We need the turning plug of a three-port water valve. From the ports' centre, z runs along its axis. The body's bore is 16 mm from z = −14 to 5.5 and 12 mm from there to 34.4, and the plug enters from the −14 end. Outlets lie at 0 and 180 degrees, the inlet at 90. Turned 45 degrees either way, the plug must join the inlet to one outlet; in the middle it must shut both, without power. At each outlet a fixed O-ring, 4 × 1.5, centred 8.1 mm from the axis, is pressed on the plug. A gear with an 8.2 mm D bore, its flat 3.1 mm from the axis, sits from z = 34.6 to 48, with an M3 set screw at z = 44. It delivers 0.2 N m, 0.6 at stall. Plant juice, low pressure. One a year.

A ring pressed on a cylinder bears unevenly, so at the ports I make the plug a ball, 15.92 mm across. The rings then touch all the way round.

The passage is an L of two 4 mm holes at 45 and 135 degrees. In the middle position its edge stays about 10 degrees short of either ring. The holes' mouths are countersunk to spare the rings as they pass.

Below the ball a 15.92 mm journal runs in the wide bore, above it one of 11.92 mm in the narrow one. Each has a groove for an O-ring of 1.5 mm cord, at z = −9 and 11. The room is 1.3 mm, so the squeeze is 13 %: enough at this pressure, and easy to turn.

A 30 mm flange under the body stops the plug from rising, and the gear stops it from dropping. Two blind holes in the flange take a pin spanner. The 8 mm spindle has a flat 3 mm from its axis for the gear. All of it is turned from acetal bar; the flat is milled.

CAD program (CadQuery, mm):

```python
"""Valve plug."""

import math
import cadquery as cq

LEAD_IN = 0.5
VALVE_L = 28
PLUG_BORE, PLUG_BORE_CSK, PLUG_LAND = 4, 5, -6  # shut, the passage ends 10 degrees short of where a seat's ring bears
PLUG_D, PLUG_JOURNAL, PLUG_HUB, PLUG_HUB_T, SPINDLE_D, SPINDLE_FLAT, SPINDLE_END = 15.92, 11.92, 30, 4, 8, 3, 48
PLUG_RINGS, PLUG_GROOVE_W = ((13.4, -9), (9.4, 11)), 2.1  # root and place, for O-rings 13 x 1.5 and 9 x 1.5: greased, squeezed 13 %, and neither touches a port on its way in
VALVE_PLATE = (13, 18)
HORN_Z = 16.6
GEAR_Z = VALVE_PLATE[1] + HORN_Z
NECK_END = GEAR_Z - 0.2


def half_section(*points):
    """The (r, z) outline of a round piece, to revolve about z."""
    return cq.Workplane("XZ").polyline(points).close()


def blind_hole(d, depth):
    """The (r, z) outline of a drilled hole with its 118 degree point."""
    return [(d / 2, -depth), (0, -depth - d / 2 / math.tan(math.radians(59)))]


def drilled_hole(d, depth):
    """A blind hole along -z."""
    return half_section((0, 0), (d / 2, 0), *blind_hole(d, depth)).revolve(360, (0, 0), (0, 1))


def groove(root, z, width):
    """An outside groove from z upward."""
    return cq.Workplane("XY", origin=(0, 0, z)).circle(root).circle(root / 2).extrude(width)


PLUG_FACE = -VALVE_L / 2 - 0.1
PLUG_OUTSIDE = [(PLUG_HUB / 2 - 1, PLUG_FACE - PLUG_HUB_T), (PLUG_HUB / 2, PLUG_FACE - PLUG_HUB_T + 1), (PLUG_HUB / 2, PLUG_FACE), (PLUG_D / 2, PLUG_FACE), (PLUG_D / 2, PLUG_LAND - LEAD_IN),
                (PLUG_D / 2 - LEAD_IN, PLUG_LAND), (PLUG_JOURNAL / 2, PLUG_LAND), (PLUG_JOURNAL / 2, NECK_END - 1), (PLUG_JOURNAL / 2 - LEAD_IN, NECK_END - LEAD_IN),
                (SPINDLE_D / 2, NECK_END - LEAD_IN), (SPINDLE_D / 2, SPINDLE_END - LEAD_IN), (SPINDLE_D / 2 - LEAD_IN, SPINDLE_END)]
PLUG_GROOVES = [(root, z - PLUG_GROOVE_W / 2, PLUG_GROOVE_W) for root, z in PLUG_RINGS]
PLUG_PORTS = (45, 135)  # an L: at -45 and +45 it joins the inlet to one outlet, at 0 it shuts both
PLUG_KEY_HOLES = (45, 225)
PLUG_WAY, PLUG_KEY_HOLE = dict(d=PLUG_BORE, depth=PLUG_D / 2 + 1), dict(d=3, depth=1.5)
SPINDLE_FLAT_AT = NECK_END

plug = half_section((0, PLUG_OUTSIDE[0][1]), *PLUG_OUTSIDE, (0, SPINDLE_END)).revolve(360, (0, 0), (0, 1))
plug = plug.union(cq.Workplane("XY").sphere(PLUG_D / 2))
for ring in PLUG_GROOVES:
    plug = plug.cut(groove(*ring))

countersink = cq.Solid.makeCone(PLUG_BORE_CSK / 2 - 1, PLUG_BORE_CSK / 2, 1, pnt=cq.Vector(0, 0, -1))  # spares the seats' rings
port = (
    drilled_hole(**PLUG_WAY)
    .union(cq.Workplane(obj=countersink))
    .rotate((0, 0, 0), (0, 1, 0), 90)
    .translate((PLUG_D / 2, 0, 0))
)
for angle in PLUG_PORTS:
    plug = plug.cut(port.rotate((0, 0, 0), (0, 0, 1), angle))

key_hole = (
    drilled_hole(**PLUG_KEY_HOLE)  # for a pin spanner
    .rotate((0, 0, 0), (1, 0, 0), 180)
    .translate((20 / 2, 0, PLUG_FACE - PLUG_HUB_T))
)
for angle in PLUG_KEY_HOLES:
    plug = plug.cut(key_hole.rotate((0, 0, 0), (0, 0, 1), angle))

plug = plug.cut(
    cq.Workplane("XY", origin=(SPINDLE_FLAT, 0, SPINDLE_FLAT_AT))
    .box(SPINDLE_D, SPINDLE_D, SPINDLE_END, centered=(False, True, False))
)

result = plug
```
